- A drone's camera gimbal hangs from this part, which floats on four hollow rubber balls.
- Datum: the gimbal's upright pan axis.
- Balls: at x and y = ±32 mm, 17 mm across, 1.5 N/mm each. Their necks snap into 8 mm holes in sheet 1.5 mm thick.
- Pan motor below: 47 mm across, four M3 threads on a 28 mm circle at 45 degrees.
- Slip ring on the axis: a 12 mm body that hangs down into the motor, under a 21 mm flange.
- Gimbal controller on top: 20 x 40 mm, taped on, centred at x = 27.
- The belly is 18.5 mm above the upper face.
- Load: 0.73 kg, about 31 N in a full-thrust climb.
- Quantity: 150 a year. Light rain.

The balls' necks fix the sheet at 1.5 mm; what remains is to keep it flat and light. It is laser-cut from 7075, tumbled and anodised.

The outline is an 81 mm square whose corners, R8.5, follow the rubber balls. That is also enough for the controller, which ends 37 mm from the axis.

The middle hole is 14.5 mm, so the slip ring's 12 mm body passes freely while its 21 mm flange rests on the plate. Four 3.4 mm holes take the motor's screws.

Stiffness is ample. Two balls carry 15.5 N, 22 mm outside the motor's screws. That is 0.34 N m on some 74 mm of sheet, about 12 MPa. It bends the sheet by about 0.04 mm, while the balls give some 5 mm. The rubber therefore does the moving, not the plate, and no lightening holes or folded edges are needed.

The model, in build123d:

```python
"""Damper plate."""

from math import sqrt
from build123d import *

CORNERS = [(-1, -1), (1, -1), (1, 1), (-1, 1)]
CLEAR = {2.5: 2.9, 3: 3.4, 4: 4.5}
PAN_MOTOR = (47, 24, 12.5, 28)
MOUNT_T = 1.5
DAMPER_XY = 32
DAMPER_D = 17
DAMPER_NECK = 8


def square(circle):
    """Four holes on that circle, at 45 degrees."""
    return [(sx * circle / sqrt(8), sy * circle / sqrt(8)) for sx, sy in CORNERS]


DAMPERS = [(sx * DAMPER_XY, sy * DAMPER_XY) for sx, sy in CORNERS]

with BuildPart() as plate:
    with BuildSketch():
        RectangleRounded(2 * DAMPER_XY + DAMPER_D, 2 * DAMPER_XY + DAMPER_D, DAMPER_D / 2)
        Circle(PAN_MOTOR[2] / 2 + 1, mode=Mode.SUBTRACT)
        with Locations(*square(PAN_MOTOR[3])):
            Circle(CLEAR[3] / 2, mode=Mode.SUBTRACT)
        with Locations(*DAMPERS):
            Circle(DAMPER_NECK / 2, mode=Mode.SUBTRACT)
    extrude(amount=MOUNT_T)

result = plate.part
```
